A swinging arm carries the board that pushes layers of packs. At each end of the arm, this part forms the body of the hinge.

- The hinge sits between two flat faces 285 mm apart, on a fixed 20 mm spindle.
- At each end a separate disc, set flush inside, holds a bush of 24 mm outside diameter. The bush's 2 mm flange stands outside the disc. Leave 0.5 mm of play per side.
- Two arm bars, 19 mm thick and 150 apart, are welded round the outside. Measured from the middle, they lie at +67 and -83 mm on one hinge, and at +121 and -29 on the other.
- The layer resists the board with 710 N, 235 mm below the outer hinge. A rod 164 mm above that hinge keeps the board upright. Assume that one bush takes the whole load of a hinge.
- 60 a year; damp hall.

The push acts below the hinge and the rod's reaction above it, so the hinge carries both: 710 x (235 + 164) / 164 = 1.7 kN. No end is more than 111 mm from an arm bar, so the body bends by at most 192 N m.

Round tube suits this: the bars can be cut to fit round it, and it needs no set angle. I take 57.15 mm tube with a 4.8 mm wall, in S235. It has 9,540 mm³, which gives 20 MPa, and its 47.5 mm bore leaves a broad ring for the disc round the 24 mm bush.

The length follows from the faces: 285, less two 2 mm flanges and 0.5 mm of play at each end, is 280 mm. The outermost bar still ends 9 mm inside the tube's end, enough for its weld. A square saw cut is all it needs, and the same tube serves both hinges.

CAD program (FreeCAD, mm):

```python
"""Pivot tube."""

import FreeCAD as App
import Part
from FreeCAD import Vector

INCH = 25.4
UP = Vector(0, 0, 1)
PIVOT_PLAY = 0.5
BUSH_FLANGE = (28, 2)
PIVOT_SPAN = 285
ARM_TUBE = (2.25 * INCH, 4.8)

diameter, wall = ARM_TUBE
half = PIVOT_SPAN / 2 - BUSH_FLANGE[1] - PIVOT_PLAY
base = Vector(0, 0, -half)

outside = Part.makeCylinder(diameter / 2, 2 * half, base, UP)
bore = Part.makeCylinder(diameter / 2 - wall, 2 * half, base, UP)

result = outside.cut(bore)
Part.show(result)
```
